This part hangs behind a tilting platform and passes the drive's push to it: a 3 mm pin, pressed in 143.24 mm below the tilt axis, carries rollers that bring up to 73 N sideways. All heights are below that axis and depths behind the platform's rear face, which offers M3 threads at ±12 mm, 128.2 down, and 3 mm dowels at ±22 mm, 127.6 down; the platform's top is 124 down, a fork passes from 4.5 mm depth between 139 and 147 down, and fixed covers begin at 7 mm. At 5.5° tilt it must stop against 3 mm pins at ±26.4 mm, 2 mm deep, whose tops are 142 down, and its underside, 146 down, takes two switch cams by M2 screws at ±8 mm, also 2 mm deep; 200 a year.

The arm is milled from 6061, with outline, dowel holes and pin seat cut in one set-up, because the pin's place sets the drive ratio.

It is a plate 5.5 mm thick, flush with the platform's top, with a lug reaching down to the pin. Below the band the lug is only 4 mm thick, which leaves 0.5 mm to the fork. The push has little effect on it: 73 N at 9 mm from the root, on a section 4 × 24 mm, gives about 2 MPa. Fillets of 3.5 mm join lug and band.

The lug's flanks lean out by 5.5°. At the stop the flank therefore stands upright and meets its pin squarely.

Two dowels 44 mm apart take the push, 73 / 2 = 37 N each sideways, and its turning effect, 73 × 15.6 / 44 = 26 N each up or down. Together that is √(37² + 26²) = 45 N on each dowel, so the two M3 screws only clamp. Their heads sit in counterbores. Two M2 threads in the lug's underside hold the cams.

CAD program (FreeCAD, mm):

```python
"""Drive arm, in the product's coordinates with the platform level: z runs up, with the tilt axis at z = 161; y runs to the rear, with the platform's rear face at y = 106.5."""

import FreeCAD as App
import Part
from FreeCAD import Vector
from math import pi, radians, sqrt, tan

FRONT = Vector(0, -1, 0)
UP = Vector(0, 0, 1)
SIDES = (-1, 1)
PITCH = {2: 0.4, 2.5: 0.45, 3: 0.5, 4: 0.7, 6: 1.0}
DRILL_POINT = 140
LEAD_IN = 0.3
PIVOT = 161
TRAVEL = 5
OVERTRAVEL = 0.5
RATIO, LEAD = 900, 1
LEVER = RATIO * LEAD / (2 * pi)
HALF, DEPTH, HEIGHT = 42.5, 106.5, 37
ARM_HALF, ARM_REAR = 42, 112
ARM_R, LUG_HALF, LUG_Z, LUG_REAR, LUG_FILLET = 136, 11, 15, 110.5, 3.5
LUG_Y = (DEPTH + LUG_REAR) / 2
LUG_TOP = 27
PIN_Z = PIVOT - LEVER
ROLLER = (3, 8, 2.5)
DOWEL_D = 3
CAM_SCREW_X = 8
STOP_ANGLE = TRAVEL + OVERTRAVEL


def block(x, y, z):
    """A box between two values on each axis."""
    return Part.makeBox(x[1] - x[0], y[1] - y[0], z[1] - z[0], Vector(x[0], y[0], z[0]))


def counterbored(at, way, d, depth, counterbore):
    """A through hole with a counterbore, given as (diameter, depth)."""
    return [
        Part.makeCylinder(d / 2, depth, at, way),
        Part.makeCylinder(counterbore[0] / 2, counterbore[1], at, way),
    ]


def reamed(at, way, d, depth):
    """A reamed through hole with a lead-in chamfer."""
    return [
        Part.makeCylinder(d / 2, depth, at, way),
        Part.makeCone(d / 2 + LEAD_IN, d / 2, LEAD_IN, at, way),
    ]


def tapped(at, way, d, depth):
    """A blind thread, full size to its depth, with the core drill's run-out and point below."""
    core = (d - PITCH[d]) / 2
    drill_depth = depth + 1.6 * PITCH[d]
    return [
        Part.makeCylinder(d / 2, depth, at, way),
        Part.makeCylinder(core, drill_depth, at, way),
        Part.makeCone(core, 0, core / tan(radians(DRILL_POINT / 2)), at + way * drill_depth, way),
    ]


thickness = ARM_REAR - DEPTH

# the arm: a segment between the arc about the pivot and the top
end_z = PIVOT - sqrt(ARM_R**2 - ARM_HALF**2)
left = Vector(-ARM_HALF, ARM_REAR, end_z)
right = Vector(ARM_HALF, ARM_REAR, end_z)
arc = Part.Arc(left, Vector(0, ARM_REAR, PIVOT - ARM_R), right).toShape()
top = Part.makePolygon([
    right,
    Vector(ARM_HALF, ARM_REAR, HEIGHT),
    Vector(-ARM_HALF, ARM_REAR, HEIGHT),
    left,
])
arm = Part.Face(Part.Wire([arc] + top.Edges)).extrude(FRONT * thickness)

flare = (HEIGHT - LUG_Z) * tan(radians(STOP_ANGLE))  # the lug's flanks meet the stop pins squarely
lug = Part.Face(Part.makePolygon([
    Vector(-LUG_HALF, ARM_REAR, LUG_Z),
    Vector(LUG_HALF, ARM_REAR, LUG_Z),
    Vector(LUG_HALF + flare, ARM_REAR, HEIGHT),
    Vector(-LUG_HALF - flare, ARM_REAR, HEIGHT),
    Vector(-LUG_HALF, ARM_REAR, LUG_Z),
])).extrude(FRONT * thickness)
arm = arm.fuse(lug).removeSplitter()

# the inner corners between the lug and the arc
corners = [
    e for e in arm.Edges
    if e.BoundBox.YLength > thickness / 2 and LUG_Z + 1 < e.CenterOfMass.z < LUG_TOP
]
arm = arm.makeFillet(LUG_FILLET, corners)
arm = arm.cut(block((-HALF, HALF), (LUG_REAR, ARM_REAR), (LUG_Z, LUG_TOP)))

holes = reamed(Vector(0, LUG_REAR, PIN_Z), FRONT, ROLLER[0], LUG_REAR - DEPTH)  # drive pin seat
for s in SIDES:
    holes += counterbored(Vector(s * 12, ARM_REAR, 32.8), FRONT, 3.4, thickness, (6, 3.2))  # arm screws
    holes += reamed(Vector(s * 22, ARM_REAR, 33.4), FRONT, DOWEL_D, thickness)  # arm dowels
    holes += tapped(Vector(s * CAM_SCREW_X, LUG_Y, LUG_Z), UP, 2, 4.5)  # cam threads

result = arm.cut(holes).removeSplitter()
Part.show(result)
```
